This part cools and squares one side of a plasma chamber's two legs and carries electrical units; 1,000 a year. From the midpoint of the legs' flat collar flanks (x rearward, y down, z outward, in mm) it meets two collars, x 10 to 90 on either side, 43 high and 72 thick, with M5 threads, 15 deep, in a plate beyond them at x ±18 and ±82; a 9.525 water tube at y ±15, z 5.1, bending beyond x ±92; four ferrite cores reaching z 9 at (±50, ±41.5), with gap pads 4 thick; a 24 V supply with M4 screws at (18, 45) and (82, -45); an igniter, likewise, at (-135, -26) and (-99, 26); three M4 cable mounts; and end sheets at x -145 and 114, with M3 screws at y ±40, z 16. The legs bring about 1.4 kW (10 kW × 154 / 569 mm of loop / 2), and neighbouring plates begin at y ±61.5.

The collars need firm contact and water close by, while cores and tube bends need space. So the plate has two levels, milled from 6061-T6: a rib on the collars and a thinner web further out.

The rib, 180 × 46 mm, spans both collars, so its single flat face squares the legs as the bolts draw them up. It holds the tube in two grooves, 9.6 mm wide and 9.9 mm deep, which keep the tube 0.3 mm below the contact face.

The web is 8 mm thick and starts 12 mm out. That leaves 3 mm over the cores, so the 4 mm pads are squeezed by up to 1 mm, and 2.1 mm over the tube's free bends. It is 116 mm high to cover the cores, and 259 mm long to reach both end sheets, which screw into its edges. The electrical units screw to its outside and are cooled there.

The bolt heads are sunk 5.5 mm. A 100 mm bolt then has 13.5 mm of thread beyond the collar; with heads on the surface it would have 8 mm.

The part in build123d (millimetres):

```python
"""Aux cold plate."""

from collections import namedtuple
from build123d import *

Thread = namedtuple("Thread", "d pitch core clear")
M3 = Thread(3, 0.5, 2.5, 3.4)
M4 = Thread(4, 0.7, 3.3, 4.5)
M5 = Thread(5, 0.8, 4.2, 5.5)
X, Y, Z = Vector(1, 0, 0), Vector(0, 1, 0), Vector(0, 0, 1)
UP, DOWN = (Align.CENTER, Align.CENTER, Align.MIN), (Align.CENTER, Align.CENTER, Align.MAX)
SIDES = (-1, 1)


def facing(point, way, along=None):
    """A place whose z axis points along way."""
    return Plane(point, along or (Y if abs(way.X) > 0.99 else X), way).location


def on(points, z, way=Z):
    return [facing((x, y, z), way) for x, y in points]


BLOCK_L = 180
LEG_X = 50
LEGS = [(s * LEG_X, 0) for s in SIDES]
COLLAR_PITCH = 64
HEAD_BORE = 10
SMALL_TAP_DEPTH = 7.5
COLD_X = (-145, 114)
COLD_H = 116
COLD_T = 20
WEB_T = 8
RIB = (BLOCK_L, 46)
COLD_SINK = 5.5
TUBE_R = 15
CHANNEL_D, TUBE_SINK = 9.6, 5.1
COLD_HOLES = [(x + s * COLLAR_PITCH / 2, 0) for x, _ in LEGS for s in SIDES]
EDGE_PITCH = 80
EDGE_HOLES = [facing((x, s * EDGE_PITCH / 2, COLD_T - WEB_T / 2), X * end) for x, end in zip(COLD_X, SIDES) for s in SIDES]
Unit = namedtuple("Unit", "l w h poles x y turn sprung", defaults=[False])
SUPPLY = Unit(110, 52, 34, 2, LEG_X, 0, 90)
IGNITER = Unit(56, 40, 26, 2, -117, 0, 180)
AUX_TIES = {"drop": (-18, -36, 90), "loop": (-72, 38, 0), "spark": (-82, -36, -90)}


def unit_place(unit):
    return Pos(unit.x, unit.y) * Rot(Z=unit.turn)


def unit_feet(unit):
    return [(s * (unit.l / 2 - 10), s * (unit.w / 2 + 6)) for s in SIDES]


def tie_holes(*ties):
    return [(x, y) for group in ties for x, y, _ in group.values()]


def unit_holes(*units):
    return [tuple((unit_place(unit) * Pos(*foot)).position)[:2] for unit in units for foot in unit_feet(unit)]


AUX_HOLES = unit_holes(SUPPLY, IGNITER)
AUX_TAPS = {M4: AUX_HOLES + tie_holes(AUX_TIES)}


def bore(places, d, depth):
    with Locations(*places):
        Cylinder(d / 2, depth, align=DOWN, mode=Mode.SUBTRACT)


def drilled_depth(thread, depth):
    return depth + 3 * thread.pitch


def tap(places, thread, depth, through=None):
    bore(places, thread.core, through or drilled_depth(thread, depth))
    bore(places, thread.d, depth)


def tube_grooves():
    with BuildSketch(Plane.YZ, mode=Mode.PRIVATE) as section, GridLocations(2 * TUBE_R, 0, 2, 1):
        SlotCenterToCenter(2 * TUBE_SINK, CHANNEL_D, rotation=90)
    extrude(section.sketch, BLOCK_L / 2, both=True, mode=Mode.SUBTRACT)


def make_cold_plate(taps):
    """The rib cools both collars; the web cools the cores inside and the electric units outside."""
    with BuildPart() as plate:
        with Locations((sum(COLD_X) / 2, 0, COLD_T)):
            Box(COLD_X[1] - COLD_X[0], COLD_H, WEB_T, align=DOWN)
        Box(*RIB, COLD_T - WEB_T, align=UP)
        tube_grooves()
        tap(EDGE_HOLES, M3, SMALL_TAP_DEPTH)
        for thread, points in taps.items():
            tap(on(points, COLD_T), thread, WEB_T, WEB_T)
    return plate.part


with BuildPart() as plate:
    add(make_cold_plate(AUX_TAPS))
    bore(on(COLD_HOLES, COLD_T), M5.clear, COLD_T)
    bore(on(COLD_HOLES, COLD_T), HEAD_BORE, COLD_SINK)

result = plate.part
```
